This piece closes the cylinder of a pneumatic gripper from below and bolts it to the robot; an oval piston, 44.2 x 28.7 mm with a rubber ring, slides 9 mm in it at up to 6.5 bar on either side, and lands with its pad at Z 4 above the robot's plate, where a spring presses it down with a further 254 N. The plate has M5 screws at X ±26, Y ±16, two with 8 mm sleeves on a diagonal, and air holes for M3 ports at X ±27. Above, the upper housing seats at Z 18 and has a recess 42.7 mm long, 48.7 mm across its bulged ends, with its roof and gasket at Z 24.5, M4 threads at X ±14.5, Y ±17.3, sleeves at X ±26, Y 16, and 2 mm air passages at X 19.5, Y ±12.3 that must reach the space under the piston, and a third at X -27, Y 0 that leads to the space above the piston and must meet the M3 port below it through a 2.5 x 1 mm O-ring at Z 18, while 4 mm magnetic switches slide up from the base at X ±3 in the -Y face, and the plugs of M8 inductive switches at X ±37, Y 0 need a radius of 6.8 mm free; 1,500 are needed a year.

The piston's ring should never cross a joint, so the whole 9 mm stroke runs in this piece. The bore is 44.5 x 29 mm and rises through a tongue to Z = 24.4. That is 0.1 mm short of the recess's roof, so the shoulders at Z = 18 seat first. The mouth flares at 15 degrees over 1.5 mm to let the ring in uncut.

I mill it from 7075-T6 bar and hard-anodise it as the running surface. The floor is 4 mm thick; as a clamped strip 29 mm wide at 6.5 bar it sees 0.65 x 29² / (2 x 4²) = 17 MPa. The landed piston loads it more: 6.5 bar on the 1,032 mm² of its top and the spring make 0.65 x 1032 + 254 = 925 N, which in the middle of that strip gives up to 6 x 0.168 x 925 / 4² = 58 MPa at its edges. 7075-T6 yields near 480 MPa, so 4 mm holds; the blow of landing comes on top, and the robot's plate backs the floor against it.

The width is tight. The switch slots leave 2.1 mm of wall to the bore, the M4 holes 1.9 mm and the air passages at X 19.5 1.5 mm, and all three 0.4 mm less at the flared mouth. The screw heads sink 3 mm into notches, clear of the robot's plate. A 2 mm high undercut at the floor joins the air passages and the M3 port on that side. It leaves only 1.4 mm to the two M4 holes there, and 1 mm above the edges of their notches.

CAD program (FreeCAD, mm):

```python
"""Spring housing. The deep cover that closes the cylinder; the piston runs in its bore."""

import math
import FreeCAD as App
import Part
from FreeCAD import Vector

BODY_L = 63
BODY_W = 42
SPLIT_Z = 18
STEP_Z = 24.5
LEAD_IN, EDGE = 0.3, 0.2
ANODISE = 0.025  # hard coat on both housings and the piston, which are drawn without it
GROWTH = ANODISE / 2  # so much of the coat stands on each face
TAP_DRILL = {2: 1.6, 2.5: 2.05, 3: 2.5, 4: 3.3, 5: 4.2, 6: 5}
DRILL_POINT = 140
TONGUE_L = 42.4
BULGE_X, BULGE_Y = 24.2, 15.2  # the tongue's ends swell round the bore
TONGUE_GAP = 0.1  # the shoulders seat first, after coating and with both steps at their limits
BASE_SCREW_X = 14.5
BASE_SCREW_Y = 17.3
NOTCH_W, NOTCH_DEPTH = 8, 3
BASE_SCREW_HOLE = 4.3
MOUNT_X, MOUNT_Y, MOUNT_THREAD = 26, 16, 12
SEAT_D, SEAT_DEPTH = 8, 2.5  # H7, for centring sleeves of 8 h6
BARE_SEAT_D = SEAT_D + 2 * GROWTH  # as bored in the housings; the coat brings it to size
BORE_L = 44.5
BORE_W = 29
BORE_Z0 = 4
MOUTH_L, MOUTH_ANGLE = 1.5, 15  # lead-in for the piston's ring
MOUTH_FLARE = MOUTH_L * math.tan(math.radians(MOUTH_ANGLE))
DIRECT_X = 27
DIRECT_SEAT_D = 5
DIRECT_SEAT_DEPTH = 0.7
DIRECT_THREAD = 4.6
WAY_D, WAY_X, WAY_Y = 2, 19.5, 12.3  # from the upper housing's two passages down to the undercut at the floor
GALLERY_D, GALLERY_H = 16, 2  # an undercut in the bore joins the two passages and the M3 port at +X
GALLERY_CENTRES = [(16, -5.8), (18.5, 0), (16, 5.8)]
WAY_RING_D, WAY_RING_CORD, WAY_RING_DEPTH = 2.5, 1, 0.8
SLOT_X = 3
SLOT_W = 3.2
SLOT_DEPTH = 3.6
SLOT_D = 4.2
SLOT_IN = 2.25
SLOT_Y = SLOT_IN - BODY_W / 2
SENSOR_X = 37
SCALLOP_R = 6.8
CORNERS = [(1, 1), (-1, 1), (-1, -1), (1, -1)]
MOUNTS = [(sx * MOUNT_X, sy * MOUNT_Y) for sx, sy in CORNERS]
BASE_SEATS = MOUNTS[::2]
SLEEVES = MOUNTS[:2]  # both on one long side, so the spring housing goes on one way only
BASE_SCREWS = [(sx * BASE_SCREW_X, sy * BASE_SCREW_Y) for sx, sy in CORNERS]
WAYS = [(WAY_X, -WAY_Y), (WAY_X, WAY_Y)]
SLOTS = [(-SLOT_X, SLOT_Y), (SLOT_X, SLOT_Y)]
DOWN = App.Rotation(Vector(1, 0, 0), 180)


def polygon(points):
    """The flat face within the points."""
    return Part.Face(Part.makePolygon(points + points[:1]))


def hole(*steps, mouth=LEAD_IN, point=False):
    """The room of a hole that runs down from z = 0: a (diameter, depth) for each step."""
    radius = steps[0][0] / 2
    outline, z = [(0, 0), (radius + mouth, 0)], -mouth
    for d, depth in steps:
        outline += [(d / 2, z), (d / 2, -depth)]
        z = -depth
    outline.append((0, z - point * steps[-1][0] / 2 / math.tan(math.radians(DRILL_POINT / 2))))
    profile = polygon([Vector(x, 0, z) for x, z in dict.fromkeys(outline)])
    return profile.revolve(Vector(0, 0, 0), Vector(0, 0, 1), 360)


def cut(part, room, places, turn=App.Rotation()):
    """Takes a hole out of the part at each place."""
    return part.cut([room.transformed(App.Placement(Vector(*p), turn).toMatrix()) for p in places])


def tongue(play=0.0):
    """The plan of the spring housing's tongue, longer at each end by play."""
    x, y = TONGUE_L / 2 + play, BODY_W / 2
    right = [Vector(x, BULGE_Y, 0), Vector(BULGE_X + play, 0, 0), Vector(x, -BULGE_Y, 0)]
    left = [Vector(-x, -BULGE_Y, 0), Vector(-BULGE_X - play, 0, 0), Vector(-x, BULGE_Y, 0)]
    back = Part.makePolygon([left[2], Vector(-x, y, 0), Vector(x, y, 0), right[0]])
    front = Part.makePolygon([right[2], Vector(x, -y, 0), Vector(-x, -y, 0), left[0]])
    edges = back.Edges + [Part.Arc(*right).toShape()] + front.Edges + [Part.Arc(*left).toShape()]
    return Part.Face(Part.Wire(edges))


land_z = STEP_Z - TONGUE_GAP

# Block and tongue; the gasket seals on the tongue's top
cover = Part.makeBox(BODY_L, BODY_W, SPLIT_Z, Vector(-BODY_L / 2, -BODY_W / 2, 0))
cover = cover.makeChamfer(EDGE, [
    e for e in cover.Edges
    if e.CenterOfMass.z < 0.01
    or (e.CenterOfMass.z > SPLIT_Z - 0.01 and abs(e.CenterOfMass.x) > BODY_L / 2 - 0.01)
])
step = tongue().translated(Vector(0, 0, SPLIT_Z)).extrude(Vector(0, 0, land_z - SPLIT_Z))
cover = cover.fuse(step).removeSplitter()
cover = cover.makeChamfer(LEAD_IN, [e for e in cover.Edges if e.CenterOfMass.z > land_z - 0.01])

# Oval bore, with a long lead-in for the piston's ring
bore_r = BORE_W / 2
bore_x = (BORE_L - BORE_W) / 2
wall = [(bore_r, BORE_Z0), (bore_r, land_z - MOUTH_L), (bore_r + MOUTH_FLARE, land_z)]
middle = polygon(
    [Vector(-bore_x, y, z) for y, z in wall] + [Vector(-bore_x, -y, z) for y, z in reversed(wall)]
).extrude(Vector(2 * bore_x, 0, 0))
end = polygon(
    [Vector(bore_x, -y, z) for y, z in [(0, BORE_Z0)] + wall + [(0, land_z)]]
).revolve(Vector(bore_x, 0, 0), Vector(0, 0, 1), 180)
other_end = end.rotated(Vector(0, 0, 0), Vector(0, 0, 1), 180)
cover = cover.cut(middle.multiFuse([end, other_end]).removeSplitter())

# Air passages and direct ports
for u, v in GALLERY_CENTRES:
    cover = cover.cut(Part.makeCylinder(GALLERY_D / 2, GALLERY_H, Vector(u, v, BORE_Z0)))
way = hole((WAY_D, land_z - BORE_Z0 - GALLERY_H / 2), mouth=0, point=True)
cover = cut(cover, way, [(u, v, land_z) for u, v in WAYS])
port = hole((DIRECT_SEAT_D, DIRECT_SEAT_DEPTH), (3, DIRECT_THREAD), (TAP_DRILL[3], BORE_Z0 + GALLERY_H), mouth=0, point=True)
cover = cut(cover, port, [(side * DIRECT_X, 0, 0) for side in (1, -1)], DOWN)
ring_way = hole((WAY_RING_D + 2 * WAY_RING_CORD, WAY_RING_DEPTH), (WAY_D, SPLIT_Z - BORE_Z0), mouth=0)
cover = cut(cover, ring_way, [(-DIRECT_X, 0, SPLIT_Z)])

# Screw holes, with notches for the low heads
cover = cut(cover, hole((BASE_SCREW_HOLE, STEP_Z), mouth=0), [(u, v, STEP_Z) for u, v in BASE_SCREWS])
for u, v in BASE_SCREWS:
    r = NOTCH_W / 2
    outer = v + math.copysign(NOTCH_W, v)
    a, b = Vector(u - r, v, 0), Vector(u + r, v, 0)
    arc = Part.Arc(a, Vector(u, v - math.copysign(r, v), 0), b).toShape()
    sides = Part.makePolygon([b, Vector(u + r, outer, 0), Vector(u - r, outer, 0), a])
    notch = Part.Face(Part.Wire([arc] + sides.Edges))
    cover = cover.cut(notch.extrude(Vector(0, 0, NOTCH_DEPTH)))

# Mounting threads; sleeve seats on a diagonal of the base, and along one side of the joint
thread = hole((5, MOUNT_THREAD), (TAP_DRILL[5], SPLIT_Z), mouth=EDGE)
cover = cut(cover, thread, [(u, v, 0) for u, v in MOUNTS], DOWN)
seat = hole((BARE_SEAT_D, SEAT_DEPTH), mouth=EDGE)
cover = cut(cover, seat, [(u, v, 0) for u, v in BASE_SEATS], DOWN)
cover = cut(cover, seat, [(u, v, SPLIT_Z) for u, v in SLEEVES])

# Sensor slots, and scallops for the inductive switches' plugs
for u, v in SLOTS:
    cover = cover.cut(Part.makeCylinder(SLOT_D / 2, STEP_Z, Vector(u, v, 0)))
    corner = Vector(u - SLOT_W / 2, -BODY_W / 2 - SLOT_DEPTH, 0)
    cover = cover.cut(Part.makeBox(SLOT_W, 2 * SLOT_DEPTH, STEP_Z, corner))
for u in (SENSOR_X, -SENSOR_X):
    cover = cover.cut(Part.makeCylinder(SCALLOP_R, STEP_Z, Vector(u, 0, 0)))

result = cover.removeSplitter()
Part.show(result)
```
